The pinion of a patient hoist sits on a gearmotor's shaft and would overload the gearbox by itself. This piece holds an outboard bearing at the shaft's end.

Origin on the pinion's axis at the mounting plate's face; x fore and aft, y up, z along the shaft.

- Plate: two M6 threads at x = ±27, y = 0.
- Pinion: 33 mm over its tips, z = 1 to 21, then a 1 mm shim.
- Bearing: 6900, 10 × 22 × 6 mm, z = 22 to 28. A 12 mm washer and an M4 screw follow and must turn freely.
- Mating wheel and belt spool: 72 mm across, axis at y = 49.5.
- Housing walls: x = -38 and 37; floor at y = -27.
- Bearing load: 740 N under the user's weight, 900 N at the motor driver's current limit.
- The bearing must line up with the shaft without fitting work.
- 300 a year.

A bearing seat and a flat foot that must be square to each other call for one milled piece. I take a 70 × 32 × 30 mm block of 6061.

A slot 36 mm wide and 22 mm deep clears the pinion's tips by 1.5 mm a side and leaves two 17 mm legs. Under 900 N at bearing height each leg sees about 900 × 25 / 2 / 1,541 = 7.3 MPa.

The seat is 22 H7 for a sliding fit, 6.5 mm deep, with a 0.5 mm lead-in. Beyond it a 1.5 mm lip keeps the bearing from falling through as the bridge goes on, and its 19 mm opening lets washer and screw turn.

The bearing needs end play. The M4 screw ties its inner ring to the shaft; a firm seat only 6 mm deep would tie its outer ring to the plate, and an error of a few tenths in the stack would be forced through the balls into the gearbox. In the sliding fit the outer ring follows the shaft, with 0.5 mm of play before the lip. The teeth always press the same way, so the ring can do without a firm fit.

The top is cut at y = 12.5. Wheel and spool come down to 49.5 - 36 = 13.5, which leaves 1 mm.

The two screw holes are 6.6 mm for M6. With the screws loose, the bridge centres itself on the shaft; then they are tightened.

The part in CadQuery (millimetres):

```python
"""Pinion bridge. Stands over the pinion on the mounting plate, and centres itself on the shaft before its screws are tightened

Its bearing takes 740 of the 1110 N on the teeth; the gearbox is left with 370 N at its flange, and 450 N at the driver's limit."""

import cadquery as cq

SIDES = (-1, 1)
PINION_W = 20
PINION_BEARING, PINION_SHIM = (10, 22, 6), 1  # 6900
BRIDGE_W, BRIDGE_H, BRIDGE_L, BRIDGE_TOP, BRIDGE_GAP, BRIDGE_SCREW = 70, 32, 30, 12.5, 36, 27
ON = (True, True, False)

BRIDGE_ROOM = 1 + PINION_W + PINION_SHIM
BRIDGE_SEAT, BRIDGE_RELIEF, BRIDGE_PLAY = PINION_BEARING[1] + 0.01, 19, 0.5  # H7 seat of a 6900, in which its outer ring slides; the play is before the lip
PINION_BRIDGE_HOLES = [(s * BRIDGE_SCREW, 0) for s in SIDES]

middle = (0, BRIDGE_TOP - BRIDGE_H / 2, 0)
gap = cq.Workplane("XY", origin=middle).box(BRIDGE_GAP, BRIDGE_H, BRIDGE_ROOM, centered=ON)
seat = (
    cq.Workplane("XY", origin=(0, 0, BRIDGE_ROOM))
    .circle(BRIDGE_SEAT / 2)
    .extrude(PINION_BEARING[2] + BRIDGE_PLAY)
)

bridge = (
    cq.Workplane("XY", origin=middle)
    .box(BRIDGE_W, BRIDGE_H, BRIDGE_L, centered=ON)
    .cut(gap)
    .cut(seat)
    .edges(cq.selectors.NearestToPointSelector((0, 0, BRIDGE_ROOM)))
    .chamfer(0.5)
    .faces(">Z")
    .workplane(origin=(0, 0, 0))
    .hole(BRIDGE_RELIEF)
    .pushPoints(PINION_BRIDGE_HOLES)
    .hole(6.6)
)

result = bridge
```
